Inside a motor's terminal box, this board carries six brass M4 studs that join the winding to a 230 or 400 V supply. It rests on two posts with M4 threads, 54 mm apart, and the point midway between them is the datum. The studs stand in two rows of three, 15 mm apart both ways, centred on it. They are hexagon screws, 7 mm across flats with heads 2.8 mm high, put in from below, and must not turn when their nuts are tightened to 1.2 N m.

On each stud come a 3.2 mm nut, a 0.8 mm ring terminal with a neck 3 mm wide pointing away from the middle, another 3.2 mm nut and then a flat link, on which the supply lugs must lie flat. The ring terminals must not swing round. Insulated leads pass underneath. Room is 72 × 40 mm. 20,000 a year.

The board has to insulate, stay stiff when warm and hold tightened studs, so I choose a thermoset, BMC, pressed from a weighed charge. It measures 64 × 34 × 10 mm, with draft on all its sides.

From below, six hexagonal pockets 7.4 mm across and 6 mm deep take the stud heads. They keep the studs from turning, and each head ends up about 3 mm inside the board, away from the leads below. The 4 mm of material left above a head is clamped by the first nut. All contacts higher up are metal on metal.

Along both long edges stand barriers 11 mm long with gaps of 4 mm between them. The 3 mm neck of a ring terminal lies in a gap and cannot swing. The barriers are 6 mm high: above the flat ring of the terminal, whose top is at 4 mm, but below the link at 7.2 mm, so the supply lugs still lie flat.

The model, in CadQuery:

```python
"""Terminal board. The barriers along its edges keep the ring terminals from turning."""

import math

import cadquery as cq

CLEAR = {4: 4.5, 5: 5.5, 6: 6.6, 8: 9}
BOARD = (64, 34, 10)
POST_X = 27
STUD_PITCH = 15
STUD_GRIP = 4
BARRIER = (11, 2.8, 6)

length, width, height = BOARD

outline = cq.Sketch().rect(length, width).vertices().fillet(5)
board = cq.Workplane("XY").placeSketch(outline).extrude(height, taper=1.5)

barrier_outlines = (
    cq.Sketch()
    .rarray(STUD_PITCH, 2 * STUD_PITCH, 4, 2)
    .rect(*BARRIER[:2])
    .reset()
    .vertices()
    .fillet(1)
)
barriers = (
    cq.Workplane("XY", origin=(0, 0, height))
    .placeSketch(barrier_outlines)
    .extrude(BARRIER[2], taper=2)
)
board = board.union(barriers)

studs = cq.Workplane("XY").rarray(STUD_PITCH, STUD_PITCH, 3, 2)
pockets = studs.polygon(6, 2 * 3.7 / math.cos(math.pi / 6)).extrude(
    height - STUD_GRIP, taper=1
)
stud_holes = studs.eachpoint(cq.Solid.makeCone(2.25, 2.05, height))
post_holes = (
    cq.Workplane("XY")
    .pushPoints([(-POST_X, 0), (POST_X, 0)])
    .eachpoint(cq.Solid.makeCone(CLEAR[4] / 2 + 0.2, CLEAR[4] / 2, height))
)

result = board.cut(pockets).cut(stud_holes).cut(post_holes)
```
